- The fixed friction face of a motor's holding brake. A lining ring, 36 inside and 46 outside, is pressed on it with 350 N and turns it with 2.9 N m, either way.
- Datum: friction face z = 0, shaft axis; z away from the disc, y up.
- Held by three M3 screws from the far side, on a 52.4 circle at 30, 150 and 270°, against spacers 5 across.
- A hub 29.5 across turns inside it at up to 5,000 rpm.
- At the top a cable guide, 19 wide, passes from y = 25.5 outwards.
- The housing round it has a 60.8 mm bore.
- Winding pins end at z = 7.8; plate and screw heads must stay clear of them.
- Dry. 5,000 a year.

The plate is a flat ring of mild steel, 58 outside and 33 inside. The bore clears the turning hub by 1.75 mm and stays smaller than the lining's, so the whole lining bears.

At 2.8 thick, with 3 mm screw heads on it, it ends at z = 5.8 and leaves about 2 mm to the winding pins. The screws sit outside the lining, and their 3.4 holes leave 1.1 mm of steel to the rim. They are drilled in a jig after the outline is laser-cut.

A notch at the top gives the cable guide 0.3 mm all round. The plate is then ground flat, because it is one of the faces between which the disc must run free when the brake is released.

The model, in build123d:

```python
"""Counterplate."""

import math
from build123d import *

THREAD = {3: (5.5, 3, 2.5, 0.5, 3.4), 4: (7, 4, 3, 0.7, 4.5)}
BRAKE_D = 58
BRAKE_CIRCLE = 52.4
SPACER_ANGLES = (30, 150, 270)
NOTCH_WIDTH = 19
NOTCH_FLOOR = 25.5
NOTCH_ROUND = 3.2
NOTCH_PLAY = 0.3
COUNTERPLATE = 2.8
COUNTERPLATE_BORE = 33


def polar(r, angle):
    return (r * math.cos(math.radians(angle)), r * math.sin(math.radians(angle)))


SPACER_HOLES = [polar(BRAKE_CIRCLE / 2, a) for a in SPACER_ANGLES]


def lead_notch(play=0):
    """The leads pass the brake through a notch in its rim."""
    with BuildSketch() as notch:
        with Locations((0, NOTCH_FLOOR - play)):
            RectangleRounded(NOTCH_WIDTH + 2 * play, BRAKE_D / 2, NOTCH_ROUND + play, align=(Align.CENTER, Align.MIN))
    return notch.sketch


with BuildPart() as plate:
    with BuildSketch():
        Circle(BRAKE_D / 2)
        add(lead_notch(NOTCH_PLAY), mode=Mode.SUBTRACT)
        Circle(COUNTERPLATE_BORE / 2, mode=Mode.SUBTRACT)
        with Locations(*SPACER_HOLES):
            Circle(THREAD[3][4] / 2, mode=Mode.SUBTRACT)
    extrude(amount=COUNTERPLATE)

result = plate.part
```
